A robot's hub motor has a fixed axle, which must be clamped to the top of an aluminium swing arm so that it neither turns nor tilts. Take the arm's top face as zero height and the axle's centreline as the middle: the axle is 16 mm thick with two level flats, the lower one on the arm and the upper one at 14 mm. The arm is 30 mm wide and 25 mm thick, and has an M6 thread 17 mm to each side of the axle, along the arm. The motor's brake housing begins 1 mm beyond the arm's side. The motor's reaction torque peaks at 18 Nm in both directions, indoors, and 8,000 clamps are needed a year.

The clamp must press on the axle's upper flat and nowhere else. So it is a bridge with a slot 16.4 mm wide, whose roof meets the flat at 14 mm while its feet stay 0.5 mm off the arm. All the screws' force then goes through the axle.

With 6 kN in each M6 screw, the two flats, 7.7 mm wide, stay in full contact up to about 2 × 12,000 × 7.7 / 6 = 31 Nm, against 18 Nm. The roof is 10 mm thick and 30 mm wide; at its middle that preload bends it to about 180 MPa, which 6061-T6 carries. The screws should not be tightened much beyond it.

The section is the same all along the axle, so it is extruded, sawn to the arm's 30 mm and drilled 6.6 mm in a jig. It is 52 mm long, with 2 mm chamfers on its top edges.

CAD program (build123d, mm):

```python
"""Axle cap. Heights are from the floor: the arm's top face is z = 78. The axle's centreline runs along x at z = 85."""

from build123d import *

CLEAR = {3: 3.4, 4: 4.5, 5: 5.5, 6: 6.6, 8: 9}  # clearance holes


def figure(points):
    """A face through corners (x, y); a third number rounds that corner."""
    with BuildSketch() as sketch:
        with BuildLine():
            FilletPolyline(*[p[:2] for p in points], radius=[p[2] if len(p) > 2 else 0 for p in points], close=True)
        make_face()
    return sketch.sketch


def holes(d, spots, plane=Plane.XY, depth=2000):
    """Cuts holes, depth to each side of the plane."""
    with Locations(plane), Locations(*spots):
        Hole(d / 2, depth)


WHEEL_R = 85
AXLE_FLATS = 14
ARM_W = 30
ARM_TOP = WHEEL_R - AXLE_FLATS / 2
CAP_HOLES, CAP_HALF, CAP_TOP = [(0, 17), (0, -17)], 26, 102
AXLE_CAP = [(-CAP_HALF, ARM_TOP + 0.5), (-8.2, ARM_TOP + 0.5), (-8.2, ARM_TOP + AXLE_FLATS), (8.2, ARM_TOP + AXLE_FLATS), (8.2, ARM_TOP + 0.5),
            (CAP_HALF, ARM_TOP + 0.5), (CAP_HALF, CAP_TOP - 2), (CAP_HALF - 2, CAP_TOP), (2 - CAP_HALF, CAP_TOP), (-CAP_HALF, CAP_TOP - 2)]

with BuildPart() as part:
    extrude(Plane.YZ * figure(AXLE_CAP), ARM_W / 2, both=True)
    holes(CLEAR[6], CAP_HOLES)

result = part.part
```
